This part closes the lower end of a tap changer's oil cylinder, which hangs from a transformer's lid, so weight counts. Heights are from the unit's underside.

- Cylinder: glass-epoxy, bore 380 mm, outside 400 mm, ending at 100 mm. A lead-in 4 mm high widens the bore's mouth by 1.5 mm all round.
- Tight at 0.8 bar; holds 3 bar: 0.3 × π × 190² = 34 kN, plus 2 kN of oil and insert.
- Insert: 32 kg, on a 100 mm round shoe at height 70 mm. It comes down 30 mm off the axis on a 12 mm bar at 211.5°, and must be led to within 15 mm of the axis.
- Suction pipe: 20 mm, its nose tapering to 13 mm at height 34 mm. It centres the shoe and draws from the lowest point.
- Four straps at 34°, 124°, 214° and 304°, 200.5 mm from the axis: M12 studs at height 37 mm, clamps with two M6 screws 44 mm apart at 85 mm.
- Drain plug M16 × 1.5, clear of the floor.
- Oil at 100 °C; 300 a year.

A dish with legs, ribs and a boss suits a sand casting at 300 a year, with one core for the sump. Aluminium A356 keeps it light; iron would weigh nearly three times as much.

A spigot 30 mm long enters the cylinder with 0.1 mm all round for the bond. Its groove squeezes a 4 mm O-ring by a fifth. About 15 mm of bond height remains, which sees 36,000 / (π × 380 × 15) = 2 MPa.

Six ribs slope down toward the central boss and lead the shoe inward. The boss has a hole for the guide bar and a socket for the pipe. The socket's mouth has a radius of 22.5 mm, so it catches a nose of radius 6.5 mm that arrives 15 mm off.

A slot 8 mm wide crosses the boss 1 mm above the sump's floor and deepens under the pipe, so oil reaches it from the bottom. The drain opens into the same slot. Four legs carry the strap pads and keep the drain plug off the ground.

The part in FreeCAD (millimetres):

```python
"""Bottom."""

import math
import FreeCAD as App
import Part
from FreeCAD import Vector

COARSE, FINE = {4: 0.7, 5: 0.8, 6: 1, 8: 1.25, 10: 1.5, 12: 1.75}, 1.5  # thread pitches
TAP_DRILL = {4: 3.3, 5: 4.2, 6: 5, 8: 6.8, 10: 8.5, 12: 10.2}
EDGE_BREAK = 0.5  # a broken edge, where a hand meets it
CORD_GROOVE = (3.2, 5.2)  # depth under the bore and width, for a cord of 4 on a spigot
DRAFT, CAST_R = 1.5, 3  # degrees on the walls, and the radius of inside corners
STOCK, SMALL_STOCK = 4, 2.5  # for machining: on the spigot and its shoulder, and on boss, drain face and strap pads
SLOPE = math.tan(math.radians(DRAFT))
TUBE_R = 200
BORE_R = 190
TUBE_Z = 100
SPIGOT_R = BORE_R - 0.1  # bond line
BOTTOM_SPIGOT_L = 30
SPIGOT_SEAL = 8.4
DISH_Z, RIM_Z, SOCKET_Z = 38, 70, 70
DRAIN_Z, DRAIN_BOSS_R, DRAIN_TAP, SUMP_Z, LAND_R = 18, 25, 13, 46, 42
INLET_W, INLET_AZ, INLET = 8, 60, ((104, SUMP_Z + 1), (36, DRAIN_Z + 11))  # length and floor of the slots that let the oil in under the suction pipe
LEG_W, LEG_R = 64, TUBE_R + 0.5
SUMP = [(0, SOCKET_Z + SMALL_STOCK), (LAND_R, SOCKET_Z + SMALL_STOCK), (LAND_R + 2, SUMP_Z, 4), (148, SUMP_Z, 20), (171, RIM_Z + 8), (178, RIM_Z + 14, 6),
        (180, TUBE_Z + BOTTOM_SPIGOT_L + STOCK)]  # as cored, with the boss that carries the insert
FUNNEL_RIBS, FUNNEL_RIB_T, FUNNEL_RIB = 6, 8, [(56, SUMP_Z), (58, SOCKET_Z), (77, 88), (92, 88), (112, SUMP_Z)]  # as cast
FUNNEL = [(0, SOCKET_Z), (62.5, SOCKET_Z), (79, 85), (120, 85), (120, 90), (0, 90)]  # turned over boss and ribs: it leads the insert's shoe to within 15 of the axis
SOCKET_MOUTH, JOURNAL_NOSE = (22.5, 16), (6.5, 4.5)  # radius and length of the two cones by which the suction pipe draws the shoe home from there
STRAP_BOLT_Z = 37
STRAP_CLAMP_Z = 85
CLAMP_SCREWS = 44
STRAP_STUD, STRAP_STUD_IN = (12, 45), 23
COVER_R = 225
PLUG_D = 16
K_AZ = 31.5  # the angle from which ribs, slot and the guide bar's hole are set out
POST_AZ = (-56, 34, 124, 214)
PIPE_D = 20
JOURNAL_Z = 34
ENTRY_SHIFT, GUIDE_BAR_HOLE = 30, (12, 20)  # the insert passes the fixed contacts this far off centre, on a fitter's bar that stands in the bottom
O, X, Y, Z = Vector(0, 0, 0), Vector(1, 0, 0), Vector(0, 1, 0), Vector(0, 0, 1)


def polar(r, az, z=0):
    return Vector(r * math.cos(math.radians(az)), r * math.sin(math.radians(az)), z)


def radial(az, r, z):
    """A place whose z points away from the axis and whose x points down."""
    return App.Placement(O, App.Rotation(Z, az)) * App.Placement(Vector(r, 0, z), App.Rotation(Y, 90))


def outline(points, across=X):
    """A closed upright face, as (distance across, height); a third number rounds that corner."""
    corners = [across * p[0] + Z * p[1] for p in points]
    bends = []
    for i, p in enumerate(points):
        corner = corners[i]
        if len(p) == 2:
            bends.append([corner])
            continue
        radius = p[2]
        back = (corners[i - 1] - corner).normalize()
        on = (corners[(i + 1) % len(corners)] - corner).normalize()
        half = back.getAngle(on) / 2
        reach = radius / math.tan(half)
        middle = corner + (back + on).normalize() * (radius / math.sin(half) - radius)
        bends.append([corner + back * reach, middle, corner + on * reach])
    edges = []
    for i, bend in enumerate(bends):
        edges.append(Part.makeLine(bends[i - 1][-1], bend[0]))
        if len(bend) == 3:
            edges.append(Part.Arc(*bend).toShape())
    return Part.Face(Part.Wire(edges))


def turned(*points):
    """Half a section as (radius, height), revolved about z."""
    return outline(points).revolve(O, Z, 360)


def placed(shape, places):
    return [shape.transformed(place.toMatrix()) for place in places]


def blind_holes(places, diameter, depth):
    """They end in the drill's point."""
    return placed(turned((0, 0), (diameter / 2, 0), (diameter / 2, -depth), (0, -depth - 0.3 * diameter)), places)


def tapped_holes(places, d, depth, spare=3, pitch=None):
    """Blind threads; the core hole goes some pitches on, to the drill's point."""
    core, end = (d - pitch if pitch else TAP_DRILL[d]) / 2, -depth - spare * (pitch or COARSE[d])
    return placed(turned((0, 0), (d / 2, 0), (d / 2, -depth), (core, -depth), (core, end), (0, end - 0.6 * core)), places)


def broken_rim(r, z, up=1):
    """What is turned off the outer edge of a face that looks up (1) or down (-1), as (radius, height)."""
    return [(r - 2 * EDGE_BREAK, z + up * EDGE_BREAK), (r + EDGE_BREAK, z + up * EDGE_BREAK), (r + EDGE_BREAK, z - 2 * up * EDGE_BREAK)]


def inside_corners(part, body, legs):
    """The edges at which the legs meet the body."""
    found = []
    for edge in part.Edges:
        middle = Part.Vertex(edge.valueAt((edge.FirstParameter + edge.LastParameter) / 2))
        if middle.distToShape(body)[0] < 0.01 and middle.distToShape(legs)[0] < 0.01:
            found.append(edge)
    return found


def spigot(shoulder, length):
    """From its shoulder to its end, with the O-ring's groove and a lead-in; a negative length points down."""
    floor, near, far = BORE_R - CORD_GROOVE[0], SPIGOT_SEAL + CORD_GROOVE[1] / 2, SPIGOT_SEAL - CORD_GROOVE[1] / 2
    steps = ((SPIGOT_R, abs(length)), (SPIGOT_R, near), (floor, near), (floor, far), (SPIGOT_R, far), (SPIGOT_R, 3), (SPIGOT_R - 1.5, 0))
    return [(r, shoulder + length - math.copysign(back, length)) for r, back in steps]


def sump_core():
    """The room in the bottom, round its boss and ribs"""
    half = FUNNEL_RIB_T / 2
    rib = outline(FUNNEL_RIB).translated(Y * -half).extrude(Y * FUNNEL_RIB_T)
    rib = rib.common(outline([(-half, SUMP_Z), (half, SUMP_Z), (0, SUMP_Z + half / SLOPE)], Y).extrude(X * TUBE_R))
    core = turned(*SUMP, (0, SUMP[-1][1]))
    core = core.cut([rib.rotated(O, Z, K_AZ + (i + 0.5) * 360 / FUNNEL_RIBS) for i in range(FUNNEL_RIBS)])
    roots = [e for e in core.Edges if isinstance(e.Curve, Part.Line) and abs(e.CenterOfMass.z - SUMP_Z) < 0.01]
    return core.makeFillet(CAST_R, roots)


def journal_socket():
    """From its mouth to the seat of the journal's nose, as (radius, height)"""
    (mouth, lead), (tip, nose) = SOCKET_MOUTH, JOURNAL_NOSE
    return [(mouth, SOCKET_Z), (PIPE_D / 2, SOCKET_Z - lead), (PIPE_D / 2, JOURNAL_Z + nose), (tip, JOURNAL_Z)]


def bottom_casting():
    """It parts above the legs; a core forms the sump."""
    top, parting = TUBE_Z + BOTTOM_SPIGOT_L + STOCK, TUBE_Z + STOCK
    leg = outline([(154, DISH_Z + 12), (157, 0, 3), (192, 0, 5), (LEG_R + SMALL_STOCK, 26), (LEG_R + SMALL_STOCK + SLOPE * (parting - 26), parting), (154, parting)])
    leg = leg.translated(Y * -LEG_W).extrude(Y * (2 * LEG_W))
    wide, narrow = LEG_W / 2 + SLOPE * parting / 2, LEG_W / 2 - SLOPE * parting / 2
    leg = leg.common(outline([(-narrow, 0), (narrow, 0), (wide, parting), (-wide, parting)], Y).extrude(X * (2 * TUBE_R)))
    body = turned((0, DRAIN_Z - SMALL_STOCK), (DRAIN_BOSS_R, DRAIN_Z - SMALL_STOCK), (DRAIN_BOSS_R + 2, DISH_Z, 4), (152, DISH_Z, 25), (176, RIM_Z, 6), (192, RIM_Z, 6), (TUBE_R - 0.3, 90, 20), (TUBE_R + 0.1, parting),
                  (SPIGOT_R + STOCK + 0.8, parting, CAST_R), (SPIGOT_R + STOCK, top), (0, top))
    legs = [leg.rotated(O, Z, az) for az in POST_AZ]
    p = body.fuse(legs).removeSplitter()
    p = p.makeFillet(CAST_R, [e for e in inside_corners(p, body, Part.Compound(legs)) if e.CenterOfMass.z < parting - 1])
    return p.cut(sump_core())


def strap_pad_edges(part):
    """The sides and tops of the milled faces of the bottom's legs."""
    return [e for az in POST_AZ for e in part.Edges
            if e.CenterOfMass.z > 26 and all(abs(v.Point.dot(polar(1, az)) - LEG_R) < 0.01 for v in e.Vertexes)]


def slot(length, width, height):
    """An upright slot along x, with round ends."""
    r, half = width / 2, (length - width) / 2
    wire = Part.Wire([
        Part.makeLine(Vector(-half, -r, 0), Vector(half, -r, 0)),
        Part.Arc(Vector(half, -r, 0), Vector(half + r, 0, 0), Vector(half, r, 0)).toShape(),
        Part.makeLine(Vector(half, r, 0), Vector(-half, r, 0)),
        Part.Arc(Vector(-half, r, 0), Vector(-half - r, 0, 0), Vector(-half, -r, 0)).toShape(),
    ])
    return Part.Face(wire).extrude(Z * height)


top = TUBE_Z + BOTTOM_SPIGOT_L
p = bottom_casting()
p = p.cut(turned((COVER_R, TUBE_Z), *spigot(TUBE_Z, BOTTOM_SPIGOT_L), (0, top), (0, top + STOCK), (COVER_R, top + STOCK)))
p = p.cut(turned(*FUNNEL))
p = p.cut(Part.makeCylinder(LAND_R, STOCK, Vector(0, 0, DRAIN_Z - STOCK)))
pad = Part.makeBox(10, 2 * LEG_W, TUBE_Z + 10, Vector(LEG_R, -LEG_W, -5))  # pads for the straps
p = p.cut([pad.rotated(O, Z, az) for az in POST_AZ])
p = p.makeChamfer(EDGE_BREAK, strap_pad_edges(p))
p = p.cut(turned(*broken_rim(DRAIN_BOSS_R, DRAIN_Z, -1)))
p = p.cut(turned((0, SOCKET_Z), *journal_socket(), (0, JOURNAL_Z)))
p = p.cut(tapped_holes([App.Placement(Vector(0, 0, DRAIN_Z), App.Rotation(X, 180))], PLUG_D, DRAIN_TAP, pitch=FINE))  # drain, DIN 908 M16 x 1.5
for length, floor in INLET:
    inlet = slot(length, INLET_W, SOCKET_Z - floor)
    p = p.cut(placed(inlet, [App.Placement(Vector(0, 0, floor), App.Rotation(Z, K_AZ + INLET_AZ))]))
p = p.cut(blind_holes([App.Placement(polar(-ENTRY_SHIFT, K_AZ, SOCKET_Z), App.Rotation())], *GUIDE_BAR_HOLE))
p = p.cut(tapped_holes([radial(az, LEG_R, STRAP_BOLT_Z) for az in POST_AZ], STRAP_STUD[0], STRAP_STUD_IN + 1))
p = p.cut(tapped_holes([radial(az, LEG_R, STRAP_CLAMP_Z) * App.Placement(Vector(0, side * CLAMP_SCREWS / 2, 0), App.Rotation()) for az in POST_AZ for side in (-1, 1)], 6, 13))

result = p.removeSplitter()
Part.show(result)
```
